On the wrist of a teaching robot sits a bare camera board that needs a cover which one person can take off quickly. From the middle of the board's front lower edge, the board runs 24 mm back and 12.5 mm to each side, its parts rise 5 mm, and the 3.8 mm lens looks forward from 10.5 mm to the right and 2 mm up, ending 2.2 mm ahead. The frame under it is 26.4 mm wide, from 27 mm behind to 2.2 mm ahead, with a hole for a 2.2 mm thread-forming screw in its right side, 1.5 mm behind and 5.5 mm below the datum; from 6 mm behind the datum backward, the forearm, 26 mm wide at its end, fills the space below 6.3 mm under it. There is no load but handling, indoors, and 200 are wanted a year.

A lid that drops on from above and is held by a single side screw is the quickest to remove. It is white resin with 1.6 mm walls, printed with the supports inside, so the five outer faces stay clean.

The frame itself locates it sideways and in front: the inside is 26.8 mm wide, 0.2 mm clear a side, and the front wall stands 0.2 mm ahead of the lens. With 1.4 mm left free behind the frame, that makes the box 30 mm wide and 34 mm long. The roof leaves 2.4 mm over the tallest part.

In height the screw alone is not enough: pressed at the back, the lid would turn about it until the front wall met the frame's top edge, 5.5 mm higher. The 0.2 mm gap there and 0.2 mm of play in the screw's hole would let the back edge sink 28.5 x 0.4 / 5.5 = 2.1 mm. So a rib along the inside of the back wall, 20 mm wide and 3.5 mm deep, reaches down level with the board's underside and stands on the frame behind the board. It bears on 3.5 - 1.4 = 2.1 mm of the frame and ends 0.9 mm short of the board. Against lifting, the lid has only the screw's grip.

Only the front 10 mm reaches down to the screw, ending 8.5 mm below the board. Behind that, the skirt stops 3 mm below the board's underside, clear of the forearm.

The lens looks out through an upright slot of 5 x 3.8 mm. The extra height forgives a board that sits a little high or low.

The part in build123d (millimetres):

```python
"""Wrist box. The brief's datum lies at (97, 0, 31); x points forward, y to the left and z up."""

from build123d import *

WALL = 1.6
CLEAR = {2: 2.4, 2.2: 2.6, 2.5: 2.9, 3: 3.4, 4: 4.5}
BOX_X, BOX_HALF, BOX_Z, BOX_SKIRT = (67, 101), 15, (28, 40), (91, 22.5)
BOX_LENS, BOX_SCREW = (-10.5, 33), (95.5, 25.5)
FRAME_TOP, BOX_RIB = 31, (3.5, 10)              # the rib's depth and half width
Y = Vector(0, 1, 0)


def block(xs, ys, zs, mode=Mode.ADD, r=0, along=Axis.Z, at=Location()):
    """A block between three pairs of faces, its edges along one axis rounded."""
    lows, highs = zip(*(sorted(pair) for pair in (xs, ys, zs)))
    solid = Solid.make_box(*(b - a for a, b in zip(lows, highs)), Plane(lows))
    add(at * (solid.fillet(r, solid.edges().filter_by(along)) if r else solid), mode=mode)


def pocket(xs, ys, zs, **options):
    block(xs, ys, zs, Mode.SUBTRACT, **options)


def boss(start, way, d, length, mode=Mode.ADD, at=Location()):
    add(at * Solid.make_cylinder(d / 2, length, Plane(start, z_dir=way)), mode=mode)


def bore(start, way, d, depth, at=Location()):
    boss(start, way, d, depth, Mode.SUBTRACT, at)


def both(size):
    return -size, size


with BuildPart() as part:
    block(BOX_X, both(BOX_HALF), (BOX_SKIRT[1], BOX_Z[1]), r=2.5)
    fillet(part.edges().group_by(Axis.Z)[-1], 1.8)
    pocket((BOX_X[0], BOX_SKIRT[0]), both(BOX_HALF), (BOX_SKIRT[1], BOX_Z[0]))
    pocket((BOX_X[0] + WALL, BOX_X[1] - WALL), both(BOX_HALF - WALL), (BOX_SKIRT[1], BOX_Z[1] - WALL), r=0.4)
    # a rib inside the back wall stands on the frame, behind the board
    block((BOX_X[0] + WALL, BOX_X[0] + WALL + BOX_RIB[0]), both(BOX_RIB[1]), (FRAME_TOP, BOX_Z[1] - WALL))
    with BuildSketch(Plane.YZ.offset(BOX_X[1])):
        with Locations(BOX_LENS):
            SlotOverall(5, 3.8, rotation=90)
    extrude(amount=-WALL, mode=Mode.SUBTRACT)
    bore((BOX_SCREW[0], -BOX_HALF, BOX_SCREW[1]), Y, CLEAR[2.2], WALL)

result = part.part
```
